The right front fender of a toy racing car, which tips down as the dinosaur's flank when the toy changes. All sizes in mm from the front axle, car level: x to the tail, y out from the middle, z up.

- It is screwed from below to a frame, with 2.3 × 6 screws at (24.3, 23.6), joint at z 16, and (−22, 27.8), joint at z 7.5.
- It covers a wheel 34 across, from y 25.8 to 37.3.
- Its inner wall ends just above a rail of the frame, y 16.8 to 18.4, whose top is at z 1 over the axle and climbs to z 14.6 at x 28.8.
- Behind x 39 it laps over the car's rear body, whose own fender starts at x 42. The outer edge of that fender lies at z 7 to 7.2 as far as x 50.8, and then climbs to z 17.2 at x 56.2.
- A coloured insert with lamp and side strip fits from below. It has a 2.15 hole at (4.2, 28.6), its face at z 25.2, and must be held for good.
- The dinosaur's head folds down beside it, out to y 16.5.
- As the toy folds, the shell must swing an arm forward. The arm turns about x 13.7, z 11.4, and its hand lies between y 12.3 and 16.5. The support belongs under the hand at x −4 to 5, z 8 to 9.5.
- A child's hand may load its end with 15 N.
- 200,000 are needed each year.

The outside is all facets and the inside must stay light, so this is an ABS injection moulding with a 1.4 mm wall, drawn upward. Its own grey colour needs no paint.

The arm's support is a ledge on the inner wall that reaches in to y 12.3, under the whole hand. It slopes by about 10°, gentle enough for the claw to slide along it as the toy folds. It lies across the draw, so one side core forms it.

The wheel arch has a radius of 17.8 mm and clears the tyre by 0.8 mm. Two bosses take the screws from below, so no head shows. The insert fills two windows in the top. A 2 mm stud passes through its hole and is formed hot into a head 3.5 mm across and 1 mm high, which saves a screw.

Terraces, louvres and a sunk honeycomb give the racing look.

The model, in CadQuery:

```python
"""Right shell."""

import math
import cadquery as cq

WALL = 1.4
DRAFT, RIB_DRAFT = 1, 0.6
FAR = 130  # beyond every piece
PILOT_D = 1.8
BOSS_D = 4.6
PEG_D = 2
STAKE_D, STAKE_H = 3.5, 1  # the head that a hot punch forms on a stud
STUD_L = STAKE_H * (STAKE_D / PEG_D) ** 2
SHELL = [
    [(-12.5, 16.7, -9), (-13.5, 16.8, -8.2), (-32.6, 24.3, 5.2), (-32.6, 25.8, 5.2), (-28, 32.5, 1.8), (-20.5, 36.8, -3.4), (-17.7, 37.4, -5.4), (-16.5, 37.6, -6.2), (-12.5, 37.8, -9)],
    [(-11, 16.7, -9), (-11.9, 17, 6), (-27.5, 24.6, 14.5), (-27.5, 26.1, 14.5), (-24.5, 32.7, 11), (-20.5, 36.4, 6.5), (-16.4, 37.2, 2.4), (-15, 37.5, 1), (-11, 37.8, -9)],
    [(-7, 16.7, -9), (-7.5, 17.1, 11.5), (-19, 24.9, 22.5), (-18.8, 26.5, 22.5), (-16.5, 32.7, 19.5), (-14.5, 36.4, 16.5), (-10.1, 37.2, 9.7), (-9, 37.4, 8), (-7, 37.8, -9)],
    [(-3, 16.7, -9), (-2.8, 17.2, 17.3), (-9, 25, 27.7), (-8.6, 26.8, 27.7), (-6, 32, 24.8), (-2, 36.2, 22), (0, 36.9, 20), (0.4, 37.2, 18.4), (0.4, 37.8, -9)],
    [(1, 16.7, -9), (-0.5, 17.3, 20), (-1.8, 25, 30.3), (-1.2, 26.8, 30.6), (2.7, 30.6, 29.6), (6.5, 34, 28.1), (6.4, 36.4, 20.8), (6.4, 37.2, 19.4), (6.4, 37.8, -9)],
    [(4, 16.7, -9), (4, 17.4, 24), (4, 24, 29.8), (5.5, 26.3, 29.8), (10, 30.3, 29), (12, 33.4, 27.6), (13, 36.1, 18.2), (13, 37.2, 16.8), (13, 37.8, -9)],
    [(18, 16.7, -9), (18, 17.4, 28.1), (18, 23, 27.1), (19, 28.7, 25.7), (20, 31, 25.4), (20.3, 33.8, 24.9), (21, 36, 14.8), (21, 37.3, 13.2), (21, 37.8, -9)],
    [(29.5, 16.8, -9), (29.6, 17.6, 25), (29.6, 23.5, 23.9), (29.6, 29.2, 22.7), (29.6, 32, 22.1), (29.6, 34.5, 20.6), (29.3, 35.8, 11.8), (29, 37.4, 9.8), (29, 37.8, -9)],
    [(39.3, 22.7, -9), (39, 23.5, 21.3), (38.7, 26.5, 21), (38.5, 29.5, 21.2), (38.4, 32, 21), (38.3, 34, 19.8), (37.3, 35.4, 8.6), (37, 36.9, 6.4), (37, 37.3, -9)],
    [(40.3, 22.7, -9), (39.9, 23.5, 21.5), (39.6, 26.5, 21.8), (39.4, 29.5, 22.2), (39.3, 32, 21.9), (39.2, 34, 20.7), (38.3, 35.4, 8.5), (38, 36.8, 6.3), (38, 37.2, -9)],
    [(58, 22.6, -9), (58, 23.3, 23.4), (58, 26.3, 24), (58, 29.3, 25), (58, 30.8, 24.2), (58, 32.4, 22.9), (58, 34.6, 6), (58, 35, 4), (58, 35.3, -9)],
]
SHELL_BLENDS = [7, 7, 5, 0.6, 1, 1, 1, 0.3, 0.3], [0.5, 0.4, 0.4, 4, 0.4, 0.3, 0.3]
SHELL_RIM = [(-38.7, 10.9), (-17.4, -4.5), (17.7, -4.4), (25, -5.5), (33.6, 4.3), (34.3, 7.4), (50.8, 9.1), (58.4, 29.4)]
SHELL_SEAM = [(-24, -1), (-10.7, -3.2), (-1.5, 1.4), (1.5, 1.4), (20, 5.5), (28.8, 14.8), (32, 19), (39, 19.3), (56, 21.5)]  # the inner wall's lower edge
ARCH_R = 17.8
LAMP = [(-7.2, 29.4), (-1.5, 29.4), (3.5, 34.3), (-0.9, 35.3)]
STRIP = [(4.6, 24.5), (13, 24.5), (19, 28.9), (36, 29.7), (36.4, 31.5), (34.1, 33.1), (21.7, 33.1), (19.9, 31.6), (10.3, 29.6)]
TERRACES = [  # two steps that sweep down the nose from the lamp, and the depth of each
    ([(-4.5, 30.4), (-11.3, 29.4), (-21, 28.3), (-25.4, 28.4), (-27.4, 30.4), (-26.3, 32.9), (-21.6, 35.7), (-8, 35.9), (-0.9, 35.3)], 0.35),
    ([(-4.6, 31.3), (-10, 32.3), (-18.4, 33.1), (-22.6, 33.5), (-23.6, 34.2), (-21.4, 35.55), (-8, 35.75), (-1.1, 35.1)], 0.7),
]
NOSE_LAND = [(-15, 18.8), (-12.6, 17.3), (-1.5, 17.55), (-1.5, 20), (-15, 20)]  # raised, along the nose's inner edge
NOSE_LAND_TOP = [(-15, 8.4), (-11.6, 12.6), (-5, 18.9)]  # side view; the land runs level into the wall
SHOULDER_FIN = [(9, 30.2), (19.8, 32), (21.2, 34.6), (19.6, 34.9), (12, 33.4)]  # beside the strip
SHOULDER_FIN_TOP = cq.Plane((20.5, 32.3, 26.4), normal=(0.2, 0.3, 1))
WING_BEAD = [(39.7, 29.6), (56, 29.4), (56, 31.4), (39.7, 32.8)]
LOUVRE_WELL = [(0.6, 15), (0.6, 19.5), (3.9, 25), (13.2, 25), (21.5, 15)]
LOUVRE_FLOOR = [(0, 18.8), (22, 26.5)]
LOUVRES = [((8, 19, 23), (3.8, 23.8, 27.2)), ((13.4, 19, 24.6), (9.1, 23.8, 27.2))]  # the ends of each blade's top edge
HONEYCOMB = [(9.2, -3.1, 3.1), (15.4, -2.3, 3.1), (20.4, 0.8, 3.1), (7.9, 1.2, 3.6)]  # middle and half length of each cell, on the plate
HONEYCOMB_PLATE = [(14.2, 24.6), (20, 17.8), (29.4, 17.9), (37.4, 23.2), (37, 29), (19.2, 28.2)]
HONEYCOMB_TOP = cq.Plane((13.3, 24.7, 28.2), xDir=(1, 0, -0.26), normal=(0.26, 0.22, 1))
LEDGE, LEDGE_Y = [(-3.6, 9.4), (4.6, 8), (4.35, 6.5), (-3.85, 7.9)], 12.3  # lifts the arm as the car is folded; it reaches under the whole hand, and is flat enough for the claw to slide off
SHELL_SCREWS = [(24.3, 23.6, 16, 23.8), (-22, 27.8, 7.5, 15.3)]  # x, y, the joint face and the pilot's floor
LINER_STUD = (4.2, 28.6, 25.2)
RAIL_Y = (16.8, 18.4)


def grown(outline, by):
    """The outline with every side moved outward."""
    points = [cq.Vector(*p[:2]) for p in outline]
    sides = list(zip(points, points[1:] + points[:1]))
    sense = math.copysign(1, sum(a.cross(b).z for a, b in sides))
    ways = [(b - a).cross(cq.Vector(0, 0, sense)).normalized() for a, b in sides]
    return [(p + (m + n) * (by / (1 + m.dot(n)))).toTuple()[:2] for p, m, n in zip(points, ways[-1:] + ways, ways)]


def pad(outline, z0, z1, draft=DRAFT, r=0):
    """A prism along z that has the outline at z0 and narrows toward z1; r rounds its corners."""
    sections = []
    for z, by in ((z0, 0), (z1, -abs(z1 - z0) * math.tan(math.radians(draft)))):
        wire = cq.Wire.makePolygon([cq.Vector(x, y, z) for x, y in grown(outline, by)], close=True)
        sections.append(wire.fillet2D(r, wire.Vertices()) if r else wire)
    return cq.Solid.makeLoft(sections, True)


def plate(profile, y0, y1):
    """A side profile (x, z) drawn across from y0 to y1."""
    return cq.Workplane("XZ", origin=(0, y0, 0)).polyline(profile).close().extrude(y0 - y1).val()


def peg(at, d, z0, z1, draft=DRAFT):
    """A round boss or hole along z, d across at z0, that narrows toward z1."""
    base, way, height = cq.Vector(*at, z0), cq.Vector(0, 0, z1 - z0), abs(z1 - z0)
    if not draft:
        return cq.Solid.makeCylinder(d / 2, height, base, way)
    return cq.Solid.makeCone(d / 2, d / 2 - height * math.tan(math.radians(draft)), height, base, way)


def rod(at, d, y0, y1):
    """A round bar or hole across, through the point (x, z)."""
    end = cq.Plane((at[0], y0, at[1]), xDir=(0, 0, -1), normal=(0, 1, 0))
    return cq.Workplane(end).circle(d / 2).extrude(y1 - y0).val()


def below(line, y0=-FAR, y1=FAR):
    """All that lies under a line in the side view."""
    return plate([(-FAR, -FAR), (-FAR, line[0][1]), *line, (FAR, line[-1][1]), (FAR, -FAR)], y0, y1)


def above(plane):
    """All that lies over a tilted plane."""
    return cq.Workplane(plane).rect(FAR, FAR).extrude(FAR).val()


def stretches(lines, blends):
    """The straight runs and the blends along a set of polylines, each as the shares that its poles take of the corners."""
    count = len(lines[0])
    steps = [sum(math.dist(line[k], line[k + 1]) for line in lines) / len(lines) for k in range(count - 1)]
    blends, out, last = [0, *blends, 0], [], None
    for k, step in enumerate(steps):
        start, end = (min(b / step, 0.5) for b in blends[k : k + 2])
        if start + end > 0.9:
            start = end = 0.5
        if start:
            out.append([last, {k: 1}, {k: 1 - start, k + 1: start}])
        last = {k: end, k + 1: 1 - end}
        if start + end < 1:
            out.append([{k: 1 - start, k + 1: start}, last])
    return out


def flattened(row):
    """An end row moved along x into one plane."""
    points = [cq.Vector(*p) for p in row]
    middle = sum(points, cq.Vector()) * (1 / len(points))
    normal = sum(((a - middle).cross(b - middle) for a, b in zip(points, points[1:] + points[:1])), cq.Vector())
    return [(p - cq.Vector((p - middle).dot(normal) / normal.x, 0, 0)).toTuple() for p in points]


def ring(profile):
    """The closed wire of a cross-section, from the poles of each of its edges."""
    return cq.Wire.assembleEdges([cq.Edge.makeBezier(poles) for poles in profile])


def band(profiles):
    """The faces around one straight run (two profiles of poles) or one blend (three)."""
    if len(profiles) == 2:
        return [cq.Face.makeRuledSurface(cq.Edge.makeBezier(a), cq.Edge.makeBezier(b)) for a, b in zip(*profiles)]
    rings = []
    for step in range(9):
        t = step / 8
        rings.append(ring([[a * (1 - t) ** 2 + b * (2 * t * (1 - t)) + c * t**2 for a, b, c in zip(*poles)] for poles in zip(*profiles)]))
    return [face for face in cq.Solid.makeLoft(rings).Faces() if face.geomType() == "BSPLINE"]


def faceted(rows, along, across):
    """A body lofted through rows of corners, flat at both ends and between its first and last corners.
    along and across: how far the crease at each inner row and at each inner corner is blended; 0 leaves it sharp, and a large blend gives a flowing curve."""
    plain = [flattened(rows[0]), *rows[1:-1], flattened(rows[-1])]
    rows = [[cq.Vector(*p) for p in row] for row in plain]
    lengthwise, crosswise = stretches(list(zip(*plain)), along), stretches(plain, across)
    runs = []
    for run in lengthwise:
        profiles = []
        for a in run:
            profile = [[sum((rows[i][j] * (s * t) for i, s in a.items() for j, t in b.items()), cq.Vector()) for b in cross] for cross in crosswise]
            profiles.append([*profile, [profile[-1][-1], profile[0][0]]])
        runs.append(profiles)
    faces = [face for profiles in runs for face in band(profiles)]
    ends = [cq.Face.makeFromWires(ring(runs[k][k])) for k in (0, -1)]
    return cq.Solid.makeSolid(cq.Shell.makeShell([*faces, *ends]))


def inset(rows, wall):
    """The rows of the room inside a wall. Both ends stay open."""
    rows = [[cq.Vector(*p) for p in row] for row in rows]
    last, width = len(rows) - 1, len(rows[0])
    facets = {(i, j): (rows[i + 1][j + 1] - rows[i][j]).cross(rows[i][j + 1] - rows[i + 1][j]) for i in range(last) for j in range(width - 1)}
    sense = -math.copysign(1, sum(n.z for n in facets.values()) * (rows[1][width // 2].z - rows[1][0].z))
    out = []
    for i, row in enumerate(rows):
        out.append([])
        for j, corner in enumerate(row):
            normals = [facets[a, b].normalized() * sense for a in (i - 1, i) for b in (j - 1, j) if (a, b) in facets]
            move = cq.Vector()
            for _ in range(8):
                move = move + sum((n * (wall - n.dot(move)) for n in normals), cq.Vector()) * (1 / len(normals))
            out[-1].append((corner.x + move.x, corner.y + move.y, corner.z + move.z * (0 < j < width - 1)))
    return out


def without(rows, *corners):
    return [[p for j, p in enumerate(row) if j not in corners] for row in rows]


def arch(y, flare=0.2):
    """The room for a wheel, outward from y. flare opens its front foot."""
    return [rod((0, 0), 2 * ARCH_R, y, FAR), plate([(-ARCH_R - flare, -10), (ARCH_R + 0.2, -10), (ARCH_R - 0.04, 1), (0.04 - ARCH_R, 1)], y, FAR)]


def cell(x, y, half):
    return [(x + half * math.cos(math.radians(a)), y + 0.62 * half * math.sin(math.radians(a))) for a in range(0, 360, 60)]


def louvre(inner, outer):
    blade = [(x + dx, y) for (x, y, _), dx in ((inner, -1), (inner, 1), (outer, 1), (outer, -1))]
    top = cq.Plane(inner, normal=(cq.Vector(*outer) - cq.Vector(*inner)).cross(cq.Vector(-1, -1, 0)))
    return pad(blade, LOUVRE_FLOOR[0][1], 30, 1.5).cut(above(top))


def group(shapes):
    return cq.Workplane().newObject(list(shapes))


shell_form = faceted(SHELL, *SHELL_BLENDS)


def sunk(depth):
    return shell_form.moved(cq.Location((0, 0, -depth)))


def shell_skin():
    ledge_root = cq.Plane.named("XZ", (0, RAIL_Y[1] - 0.6, 0))
    return (
        cq.Workplane(obj=shell_form)
        .cut(group(pad(outline, 32, -2, 0).cut(sunk(depth)) for outline, depth in TERRACES))
        .union(
            group(
                [
                    pad(NOSE_LAND, 2, 22, 0).intersect(below(NOSE_LAND_TOP)).intersect(sunk(-1.3)),
                    pad(SHOULDER_FIN, 18, 31, r=0.3).cut(above(SHOULDER_FIN_TOP)),
                    pad(WING_BEAD, 19, 27, r=0.4).intersect(sunk(-0.6)),
                ]
            )
        )
        .union(group([pad(HONEYCOMB_PLATE, 19, 32, r=0.5).cut(above(HONEYCOMB_TOP))]))
        .cut(group([pad(LOUVRE_WELL, 34, 10).cut(below(LOUVRE_FLOOR))]))
        .union(group(louvre(*ends) for ends in LOUVRES))
        .cut(group(pad(grown(window, 0.25), 34, 10, RIB_DRAFT, 0.5) for window in (LAMP, STRIP)))
        .cut(group(pad(grown(cell(*spec), 0.15), 0.3, -0.45, 25).moved(cq.Location(HONEYCOMB_TOP)) for spec in HONEYCOMB))
        .union(group([pad(LEDGE, 0, RAIL_Y[1] - 0.6 - LEDGE_Y, 2, 0.5).moved(cq.Location(ledge_root))]))
    )


def shell_room():
    along, across = SHELL_BLENDS
    well = grown(LOUVRE_WELL, WALL)
    return (
        cq.Workplane(obj=faceted(inset(without(SHELL, 2), WALL), along, across[:1] + across[2:]))
        .cut(group([pad([*well[:2], (2, 24.7), (15.2, 24.7), well[-1]], 34, 10).cut(below([(x, z - 1.5) for x, z in LOUVRE_FLOOR]))]))
        .cut(
            group(
                [
                    *(peg((x, y), BOSS_D + 0.5, z + 14, z) for x, y, z, _ in SHELL_SCREWS),
                    peg(LINER_STUD[:2], PEG_D + 0.1, 30, LINER_STUD[2] - STUD_L, RIB_DRAFT),
                ]
            )
        )
        .union(group(peg((x, y), PILOT_D + 0.07, z - 1, floor, RIB_DRAFT) for x, y, z, floor in SHELL_SCREWS))
        .union(
            group(
                [
                    below(SHELL_RIM),
                    plate([(SHELL_SEAM[0][0], -FAR), *SHELL_SEAM, (FAR, SHELL_SEAM[-1][1]), (FAR, -FAR)], -FAR, 25.5),
                ]
            )
        )
        .union(group(arch(24, 2.2)))
    )


def staked(blank, seats):
    """The piece with a head formed on each of its studs; seats: where each stud leaves the other piece, pointing down."""
    return blank.cut(
        group(peg((x, y), PEG_D + 0.1, z - STAKE_H, z - STUD_L - 0.1, 0) for x, y, z in seats)
    ).union(group(peg((x, y), STAKE_D, z, z - STAKE_H, 0) for x, y, z in seats))


result = staked(shell_skin().cut(shell_room()), [LINER_STUD])
```
